This bush guides and steers the blade holder of an air-driven knife that saws 8 mm at 150 Hz. Heights in mm from the tool's lower end.

- Holder, of hardened steel: its lower face travels from 0 to 8. Its head is 7.97 x 8.47 (8.47 front to back), corner radius 1.1, 17 long. A 10.97 round land lies 47 to 53 above its face, with a thinner waist between.
- An M3 blade screw, 4 above that face, sticks out on the right to radius 5.2.
- Shank: 13 bore from 23 to 63, end face at 23, 2.53 keyway on the left from 23 to 27.
- Nose: 13.5 bore up to 19.6, then 17. An O-ring presses the bush upward from there.
- Feed force: 30 N, or 200 N in a blocked cut, 20 below the holder's face.
- Greased through a hole at 25, rear, without removing the bush. In use the M2 nose screw sits in that hole, its tip at radius 4.9.

Yearly need: 400.

Both guides belong in one piece, so that they stay in line. Phosphor bronze runs well against hardened steel, and the seat and round bore are turned in one chucking.

The rectangular guide, 8 × 8.5 mm, starts at 0.5, close to the cut. The 11 mm round bore runs from 45 to 62 and covers the land over its whole travel. With 41 mm between head and land, the feed puts 30 × 70/41 = 51 N on the head, about 0.5 MPa. A blocked cut puts 341 N there, which bends the bush at the shank's end: 341 N × 14 mm / 151 mm³ = 32 MPa.

Between the guides, a 10.9 mm room around the waist stores grease, filled through a 2.4 mm hole with the holder down: raised, its head covers the hole.

The blade screw travels in a slot 3.4 mm wide, with 0.8 mm to spare at each end. A 16.8 mm flange, 2.2 thick, takes the O-ring's push, and a hole for a 2.5 mm key pin at 25.5 sets the angle.

The model, in OpenSCAD:

```openscad
// Guide bush.

$fn = 96;

DOWN = [180, 0, 0];
RIGHT = [0, 90, 0];
FRONT = [90, 0, 0];
DRILL_POINT = 0.5 / tan(59);  // length of a drill's point, in diameters
EDGE = 0.3;
SLIP = 0.03;
PRESS = 0.02;
STROKE = 8;
GUIDE_X = 8;
GUIDE_Y = 8.5;
GUIDE_R = 1;
GUIDE_D = 11;
BLADE_SCREW_Z = 4;
NOSE_SCREW_Z = 25;
SHANK_END = 23;
SEAT_D = 13;
BUSH_END = 0.5;
GUIDE_TOP = 28;
BUSH_LAND = 45;
BUSH_TOP = 62;
FLANGE_D = 16.8;
FLANGE_T = 2.2;
FLANGE_Z = SHANK_END - FLANGE_T;
// the blade screw travels in the slot, and stays clear of its ends
SCREW_SLOT_W = 3.4;
SCREW_OVERRUN = 0.6;
SCREW_SLOT = [BLADE_SCREW_Z - SCREW_OVERRUN, BLADE_SCREW_Z + STROKE + SCREW_OVERRUN];  // the centres of its ends
KEY_PIN_D = 2.5;
KEY_PIN_IN = 2.2;
KEY_PIN_Z = 25.5;
EPS = 0.01;

// The turned outside, still solid.
module bush_outside() {
    seat_r = SEAT_D / 2;
    slip_r = (SEAT_D - SLIP) / 2;
    rotate_extrude()
        polygon([
            [0, BUSH_END],
            [seat_r - EDGE, BUSH_END], [seat_r, BUSH_END + EDGE],
            [seat_r, FLANGE_Z], [FLANGE_D / 2, FLANGE_Z],
            [FLANGE_D / 2, SHANK_END], [slip_r, SHANK_END],
            [slip_r, BUSH_TOP - EDGE], [slip_r - EDGE, BUSH_TOP],
            [0, BUSH_TOP]
        ]);
}

// The room of the bore above the land, with its chamfer.
module bush_bore() {
    r = GUIDE_D / 2;
    rotate_extrude()
        polygon([
            [0, BUSH_LAND], [r, BUSH_LAND],
            [r, BUSH_TOP - EDGE], [r + EDGE, BUSH_TOP],
            [r + EDGE, BUSH_TOP + EPS], [0, BUSH_TOP + EPS]
        ]);
}

// The room that a hole takes, with the drill's point.
module drilled(at, along, d, depth) {
    translate(at)
        rotate(along)
            rotate_extrude()
                polygon([
                    [0, -EPS], [d / 2, -EPS],
                    [d / 2, depth], [0, depth + DRILL_POINT * d]
                ]);
}

module guide() {
    linear_extrude(BUSH_LAND)
        offset(r = GUIDE_R)
            square([GUIDE_X - 2 * GUIDE_R, GUIDE_Y - 2 * GUIDE_R], center = true);
}

module screw_slot() {
    rotate([90, 0, 90])
        linear_extrude(SEAT_D)
            hull()
                for (z = SCREW_SLOT)
                    translate([0, z])
                        circle(d = SCREW_SLOT_W);
}

difference() {
    bush_outside();
    bush_bore();
    // grease room
    drilled([0, 0, BUSH_TOP], DOWN, GUIDE_D - 0.1, BUSH_TOP - GUIDE_TOP);
    guide();
    screw_slot();
    // grease hole, filled through the nose screw's hole
    drilled([0, SEAT_D / 2, NOSE_SCREW_Z], FRONT, 2.4, 3);
    // key pin's pilot and hole
    drilled([-SEAT_D / 2, 0, KEY_PIN_Z], RIGHT, KEY_PIN_D - 0.2, 3);
    drilled([-SEAT_D / 2, 0, KEY_PIN_Z], RIGHT, KEY_PIN_D - PRESS, KEY_PIN_IN);
}
```
